Please design the fixed internal gear of a small planetary joint. Three pinions roll in it, with axes 12 mm from the centre. Each has 20 teeth, module 0.4, 20 degrees, profile shift +0.5, thinned by 0.01 mm.

It sits in an aluminium barrel, in a 35.8 mm bore. Heights count forward from the lip that it rests on; a bearing shim crosses the bore at 3.4 mm and must stay free. The pinions come in from the lip's side and end at 3.3. Two pins, 2.5 mm thick and 3 mm long, stop it turning. They stand 18.7 mm from the centre, at 15 and 195 degrees.

One pinion may carry the whole load, 108 N at the teeth, which is 1.73 N m. The seat must stay tight at 100 °C, and the fitted teeth should have about 0.02 mm of play. Yearly need: 1,500.

The centre distance fixes the count: 2 × (12 + 4) / 0.4 = 80 teeth, with the pinions' shift of 0.5. I use 42CrMo4 tube already tempered, turned and then broached, so no heat treatment follows to distort the teeth. Broaching wants teeth that run right through, and they do.

The outside is 35.84 mm, 0.04 mm over the bore. From 20 to 100 °C the barrel grows about 0.03 mm more than the steel, so the press fit survives. It also squeezes the teeth together a little, so their spaces are cut 0.022 mm wider.

A height of 3.3 mm covers the pinions' ends and stays 0.1 mm clear of the shim. The rim is 1.2 mm thick behind the roots, and 0.7 mm at the two notches for the pins. The teeth are chamfered at the lip's end, where the pinions enter.

The part in FreeCAD (millimetres):

```python
"""Ring gear."""

import math
import FreeCAD as App
import Part
from FreeCAD import Vector

PRESS = 0.02  # interference of a press fit, added to the shaft
SLIP = 0.03  # play of a slip fit
EDGE, LEAD_IN = 0.2, 0.3  # broken edges; chamfers that guide a part in
MODULE, PRESSURE_ANGLE = 0.4, 20
RING_Z = 80
SHIFT = 0.5  # of pinion and ring gear: it thickens the pinion's teeth
RING_THINNING = 0.022
RING_GEAR_H, RING_GEAR_SEAT_D, RING_TIP_D = 3.3, 35.8, 31.7
TOOTH_LEAD_IN = 0.4  # turned on the pilot bore of what is broached
RING_GEAR_D = RING_GEAR_SEAT_D + 2 * PRESS  # still tight in the barrel at 100 C
GEAR_KEYS = 2
GEAR_KEY_D = 2.5
GEAR_KEY_R = 18.7
GEAR_KEY_ANGLE = 15

Z_AXIS = Vector(0, 0, 1)


def polar(radius, angle):
    return Vector(radius * math.cos(math.radians(angle)), radius * math.sin(math.radians(angle)), 0)


def half_section(*corners):
    """The half section of a round piece; a corner is (diameter, z)."""
    points = [Vector(d / 2, 0, z) for d, z in corners]
    return Part.Face(Part.makePolygon(points + points[:1]))


def tooth_flank(teeth, inner_d, outer_d, thinning, shift, points=5):
    """Radius and half angle of a tooth along its involute, from inside to outside."""
    alpha = math.radians(PRESSURE_ANGLE)
    base = MODULE * teeth / 2 * math.cos(alpha)
    at_base = (math.pi / 2 + 2 * shift * math.tan(alpha) - thinning / MODULE) / teeth + math.tan(alpha) - alpha
    first, last = (math.sqrt(max((d / 2 / base) ** 2 - 1, 0.01)) for d in (inner_d, outer_d))
    rolls = [first + (last - first) * k / (points - 1) for k in range(points)]
    return [(base * math.hypot(1, roll), math.degrees(at_base - roll + math.atan(roll))) for roll in rolls]


def spline(points):
    curve = Part.BSplineCurve()
    curve.interpolate(points)
    return curve.toShape()


def toothed(teeth, thinning, shift, root_d, outer_d):
    """A spur gear's outline with a tooth on +x, its flanks involute down to the root."""
    pitch = 360 / teeth
    flank = tooth_flank(teeth, root_d, outer_d, thinning, shift)
    foot, (tip_r, tip) = flank[0][1], flank[-1]
    edges = []
    for angle in (k * pitch for k in range(teeth)):
        edges += [
            spline([polar(r, angle - half) for r, half in flank]),
            Part.makeCircle(tip_r, Vector(), Z_AXIS, angle - tip, angle + tip),
            spline([polar(r, angle + half) for r, half in reversed(flank)]),
            Part.makeCircle(root_d / 2, Vector(), Z_AXIS, angle + foot, angle + pitch - foot),
        ]
    return Part.Face(Part.Wire(edges))


def ring_gear_teeth():
    """The room inside the ring gear."""
    return toothed(RING_Z, -RING_THINNING, SHIFT, RING_TIP_D, MODULE * (RING_Z + 2.5 + 2 * SHIFT))


pilot_d = RING_TIP_D - EDGE
section = half_section(
    (pilot_d, TOOTH_LEAD_IN),
    (pilot_d + 2 * TOOTH_LEAD_IN, 0),
    (RING_GEAR_D - 2 * LEAD_IN, 0),
    (RING_GEAR_D, LEAD_IN),
    (RING_GEAR_D, RING_GEAR_H),
    (pilot_d, RING_GEAR_H),
)
# the seam of the round faces lies in a tooth space and a key hole, which cut it away
seam_angle = math.floor(GEAR_KEY_ANGLE * RING_Z / 360) * 360 / RING_Z
section.rotate(Vector(), Z_AXIS, seam_angle)
ring = section.revolve(Vector(), Z_AXIS, 360)
ring = ring.cut(ring_gear_teeth().extrude(Vector(0, 0, RING_GEAR_H)))
for k in range(GEAR_KEYS):
    center = polar(GEAR_KEY_R, GEAR_KEY_ANGLE + k * 360 / GEAR_KEYS)
    ring = ring.cut(Part.makeCylinder((GEAR_KEY_D + SLIP) / 2, RING_GEAR_H + 2, center - Z_AXIS))

result = ring
Part.show(result)
```
